- Base of a 75 kg indoor cleaning robot; 12 a year.
- Datum: body axis at the base's underside; x right, y rearward, angles from the front.
- Posts, 20 mm square, stand at radius 172, ±84° and ±142°.
- Below: castor seat at y −192; rocker cheeks, M6 at (±151, 102/138); nozzle cheeks, M5 at (±20, 52/76); rubber spring, M8 at (0, 200); nozzle spring's 12 mm peg at (0, −84).
- Hose, 44 mm, at (0, −28); swings 11 back, 4 forward.
- Skirt, inside radius 233.5: M5 screws 20 below datum at ±60°, ±78°, ±123°, ±166°.
- Drum, inside radius 231, is lowered on; its edge ends 31 above datum.
- M4: tray (±140, 32.5/84), duct (±86, −50/30), finder (±17, −171), gyro (−134, −58/−6), drop sensors (±86.4, −194.2), (±76.8, −181.4).
- Cable holes: 28 mm at (±86, 184), 14 mm at (±61.6, −202.8).
- Castor pushes up 500 N at y −150, and at y −234 when the robot is pushed back and the wheel swings forward.

Everything bolts to one level, so I make it one plate: 5 mm S235, laser-cut to a 464 mm disc, with the tabs bent from its rim. At 12 a year that needs no tooling, and the posts and castor seat weld straight on.

At y −25 the hose hole leaves 393 mm of width. With the wheel swung forward, the castor's 500 N on a 209 mm lever gives 105 N m, an average of about 64 MPa.

Threads are tapped in the plate, so there are no loose nuts. Eight tabs point down for the skirt. They are flat and 20 mm wide, and their corners stay 0.15 mm inside the curved wall to leave room for paint. Four more tabs point up and lean in 7°. They have about 1 mm of play at the drum's lower edge and more above, so they centre the drum as it lands.

The hose hole is 68 mm and set 3 mm behind the hose. It leaves 15 mm on one side and 9 mm on the other for the swing.

The model, in build123d:

```python
"""Chassis. z = 0 is the floor, 165 below the datum at the base's underside."""

import math
from build123d import *

SIDES = (-1, 1)
BODY_R = 235
DRUM_T = 4
INNER_R = BODY_R - DRUM_T
SKIRT_T = 1.5
DRUM_Z = 196
SKIRT_HALF = 65
SIDE_SKIRT_HALF = 35.5
SIDE_SKIRT_AT = SKIRT_HALF + SIDE_SKIRT_HALF
FRONT_SKIRT_SCREW, SIDE_SKIRT_SCREW, REAR_SKIRT_SCREW, SKIRT_SCREW_Z = 60, 22.5, 14, 145  # to each side of the part's middle
SKIRT_SCREWS = [middle + s * a for middle, a in ((0, FRONT_SKIRT_SCREW), (-SIDE_SKIRT_AT, SIDE_SKIRT_SCREW), (SIDE_SKIRT_AT, SIDE_SKIRT_SCREW), (180, REAR_SKIRT_SCREW)) for s in SIDES]
TAB_W, TAB_PLAY, SKIRT_PLAY = 20, 0.7, 0.15  # play at the tabs' corners: for the drum, where the guides' lean adds 0.3 at its lower edge, and for the skirts' coat
CHASSIS_Z, CHASSIS_T, CHASSIS_R = 165, 5, 232
CHASSIS_TOP = CHASSIS_Z + CHASSIS_T
DRUM_GUIDES, GUIDE_TOP, GUIDE_LEAN = (-143, -26, 26, 143), 214, 7  # they lean in, and centre the drum as it lands
CHEEK_Y = 64
CHEEK_BOLTS = [(20, -12), (20, 12)]
GROMMET_HOLE = 28
SENSOR_GROMMET = (14, 6)
MOTOR_WAYS = [(-86, 184), (86, 184)]
REAR_CASTOR_Y = 200
ROCKER_PIVOT = (120, 42)
KEEL_BOLTS = [(151, -18), (151, 18)]
SPRING_SEAT = [(12, -3), (36, 2), (26, 10)]  # diameter, and the height that each step reaches
NOZZLE_Y = -84
HOSE_Y = -28
HOSE_WAY_D = 68
HOSE_WAY_Y = HOSE_Y + 3
EXHAUST_BOLTS = [(x, y) for x in (-86, 86) for y in (-50, 30)]
PACK_Y = (32.5, 84)
TRAY_LEG_X = 140
FINDER_Y = -206
FINDER_BOLTS = [(-17, 35), (17, 35)]
GYRO_AT = (-134, -32)
GYRO_BOLTS = [(0, -26), (0, 26)]
DROP_X, DROP_Y, DROP_BEARING = 64, -201, 37
HOLDER_BOLTS = [(-8, 22), (8, 22)]
ON = (Align.CENTER, Align.CENTER, Align.MIN)


def around(bearing, z, r=BODY_R):
    """A place on an upright cylinder: z points outward, y up."""
    return Pos(0, 0, z) * Rot(0, 0, bearing) * Pos(0, -r, 0) * Rot(90, 0, 0)


def in_plan(places):
    return [(place.position.X, place.position.Y) for place in places]


def drill(d, places, deep):
    """Holes that reach so far to both sides of each place."""
    with Locations(*places):
        Cylinder(d / 2, 2 * deep, mode=Mode.SUBTRACT)


def bent(points, t, r=None):
    """The section of a sheet, bent at each corner of its middle line, with the inside radius r."""
    r = r or t
    line = [Vector(u, v) for u, v in points]
    left = [Vector(0, 0, 1).cross((b - a).normalized()) * t / 2 for a, b in zip(line, line[1:])]
    shifts = [left[0], *((a + b) / (1 + a.normalized().dot(b.normalized())) for a, b in zip(left, left[1:])), left[-1]]
    face = Face(Wire.make_polygon([p + s for p, s in zip(line, shifts)] + [p - s for p, s in zip(line, shifts)][::-1]))
    for p, s, a, b in zip(line[1:], shifts[1:], left, left[1:]):
        inward = 1 if a.cross(b).Z > 0 else -1
        for corner, radius in ((p + s * inward, r), (p - s * inward, r + t)):
            face = face.fillet_2d(radius, [face.vertices().sort_by_distance(corner)[0]])
    return face


def tab_reach(wall_r, play=TAB_PLAY):
    """The outer face of a flat tab whose corners have that play in a round wall."""
    return math.sqrt((wall_r - play) ** 2 - (TAB_W / 2) ** 2)


def tab(bearing, z, t, reach, tip_z, hole=None, lean=0):
    """A tab on the rim of a plate, bent between two reliefs to lie inside a round wall; hole: diameter, height."""
    root = reach - 3 * t
    with Locations(around(bearing, z, root)):
        Box(TAB_W + 2 * max(t, 3), 4 * t, 30, align=ON, mode=Mode.SUBTRACT)
    section = bent([(-root + 1, z + t / 2), (-reach + t / 2, z + t / 2), (-reach + t / 2 + (tip_z - z - t / 2) * math.tan(math.radians(lean)), tip_z)], t)
    extrude(Rot(0, 0, bearing) * (Plane.YZ * section), TAB_W / 2, both=True)
    if hole:
        drill(hole[0], [around(bearing, hole[1], reach)], t + 1)


HOLDERS = [Pos(s * DROP_X, DROP_Y, 0) * Rot(0, 0, s * (DROP_BEARING - 90)) for s in SIDES]  # the drop sensors' brackets; y points to the side and rearward
DROP_WAYS = in_plan(place * Pos(0, -3, 0) for place in HOLDERS)
CHEEK_SCREWS = [(s * x, CHEEK_Y + y) for s in SIDES for x, y in CHEEK_BOLTS]
KEEL_SCREWS = [(s * x, ROCKER_PIVOT[0] + y) for s in SIDES for x, y in KEEL_BOLTS]
TRAY_LEGS = [(x * TRAY_LEG_X, y) for x in SIDES for y in PACK_Y]

with BuildPart() as chassis:
    with BuildSketch(Plane.XY.offset(CHASSIS_Z)):
        Circle(CHASSIS_R)
        holes = [
            (HOSE_WAY_D, [(0, HOSE_WAY_Y)]),
            (SPRING_SEAT[0][0] + 0.3, [(0, NOZZLE_Y)]),
            (GROMMET_HOLE, MOTOR_WAYS),
            (SENSOR_GROMMET[0], DROP_WAYS),
            (8, [(0, REAR_CASTOR_Y)]),
            (6, KEEL_SCREWS),
            (5, CHEEK_SCREWS),
            (4, TRAY_LEGS + EXHAUST_BOLTS + [(x, FINDER_Y + y) for x, y in FINDER_BOLTS] + [(GYRO_AT[0] + x, GYRO_AT[1] + y) for x, y in GYRO_BOLTS]),
            (4, in_plan(place * Pos(x, y, 0) for place in HOLDERS for x, y in HOLDER_BOLTS)),
        ]
        for d, places in holes:
            with Locations(*places):
                Circle(d / 2, mode=Mode.SUBTRACT)
    extrude(amount=CHASSIS_T)
    for a in SKIRT_SCREWS:
        tab(a, CHASSIS_Z, CHASSIS_T, tab_reach(BODY_R - SKIRT_T, SKIRT_PLAY), SKIRT_SCREW_Z - 10, (5, SKIRT_SCREW_Z))
    for a in DRUM_GUIDES:
        tab(a, CHASSIS_Z, CHASSIS_T, tab_reach(INNER_R) + (DRUM_Z - CHASSIS_TOP) * math.tan(math.radians(GUIDE_LEAN)), GUIDE_TOP, lean=GUIDE_LEAN)

result = chassis.part
```
